- Brings the angle of a robot joint's slow output up through the motor's hollow shaft to a magnetic sensor at the far end.
- Datum: the bottom of the rod's hole in the output flange; z toward the sensor.
- Flange hole: 4.03 diameter, 10 deep; the rod is bonded in.
- Motor shaft: from z = 26 to 114.5, bore 5.3, turning at up to 800 rpm round the rod.
- A dry bush in that shaft, 4 bore and 4 long, starts at z = 107.
- Magnet holder: screws on with an M3 thread 4.5 deep and must seat square at z = 111.5. It comes off for service.
- The sensor reads a small magnet, so nothing near it may disturb the field.
- Hardly any torque. 100 a year, one for each of a robot's five joints.

The bush and the flange hole both call for a plain 4 mm rod, which leaves 0.65 mm all round in the shaft's bore. It is held at one end by 10 mm of adhesive and steadied near the other by the bush, so it cannot whip against the shaft turning round it.

At z = 111.5 it steps down to an M3 stud 4 mm long. The step is what the holder seats on, so it sets the magnet's height. A 1.1 mm undercut at the thread's root lets the holder screw right down onto it. The stud is 0.5 mm shorter than the holder's thread and never touches the magnet.

Stainless 303 is hardly magnetic, so it leaves the field alone. It also turns cleanly, which helps on a piece 115.5 mm long and 4 thick.

The part in build123d (millimetres):

```python
"""Encoder rod. z = 0 lies 29 above the bottom of its hole in the output flange."""

from collections import namedtuple
from build123d import *

EDGE = 0.5  # default chamfer; this rod takes 0.3 at most
ROD = 4
ROD_ENDS = (-29, 86.5)
ROD_STUD = 3
HOLDER_ENDS = (82.5, 89)
G18, G18_PITCH = 9.73, 0.907  # ISO 228 G1/8
PITCH = {3: 0.5, 4: 0.7, 5: 0.8, 6: 1, 12: 1.75, 14: 1, 16: 1.5, 20: 1.5, G18: G18_PITCH}
DOWN = (Align.CENTER, Align.CENTER, Align.MAX)
Turned = namedtuple("Turned", "outline grooves", defaults=((),))


def drill(*groups):
    for h in groups:
        with Locations(*[h.face.location * Pos(*spot) for spot in h.spots]):
            Cylinder(h.d / 2, h.depth, align=DOWN, mode=Mode.SUBTRACT)
            if h.kind == "tap":
                Cylinder(round(h.d - PITCH[h.d], 1) / 2, h.depth + 3 * PITCH[h.d], align=DOWN, mode=Mode.SUBTRACT)
            if h.kind == "ream":
                Cylinder(round(h.d - 0.2, 1) / 2, h.depth + 1, align=DOWN, mode=Mode.SUBTRACT)
            if h.head:
                Cylinder(h.head[0] / 2, h.head[1], align=DOWN, mode=Mode.SUBTRACT)
            if h.sink:
                Cone(h.d / 2, h.sink / 2, (h.sink - h.d) / 2, align=DOWN, mode=Mode.SUBTRACT)


def broken(outline, edge=EDGE):
    """The outline as (radius, z), anticlockwise, with a chamfer on each square outer corner."""
    points = [Vector(d / 2, z) for d, z in outline]
    if sum(a.cross(b).Z for a, b in zip(points, points[1:] + points[:1])) < 0:
        points.reverse()
    out = []
    for a, b, c in zip(points[-1:] + points[:-1], points, points[1:] + points[:1]):
        u, v = (b - a).normalized(), (c - b).normalized()
        size = min(edge, (b - a).length / 3, (c - b).length / 3)
        out += [b - u * size, b + v * size] if b.X > 0 and u.cross(v).Z > 0.99 and size > 0.15 else [b]
    return [(p.X, p.Y) for p in out]


def section(turned, edge=EDGE):
    with BuildSketch(Plane.XZ) as half:
        Polygon(*broken(turned.outline, edge), align=None)
        for d, low, high, where in turned.grooves:
            with Locations((d / 2, low)):
                Rectangle(d / 2, high - low, align=(Align.MIN if where == "out" else Align.MAX, Align.MIN), mode=Mode.SUBTRACT)
    return half.sketch


ENCODER_ROD = Turned([(0, ROD_ENDS[0]), (ROD, ROD_ENDS[0]), (ROD, HOLDER_ENDS[0]), (ROD_STUD, HOLDER_ENDS[0]), (ROD_STUD, ROD_ENDS[1]), (0, ROD_ENDS[1])], [(ROD_STUD - 0.7, HOLDER_ENDS[0], HOLDER_ENDS[0] + 1.1, "out")])
turned = ENCODER_ROD
holes = ()
edge = 0.3

with BuildPart() as piece:
    revolve(section(turned, edge), Axis.Z)
    drill(*holes)

result = piece.part
```
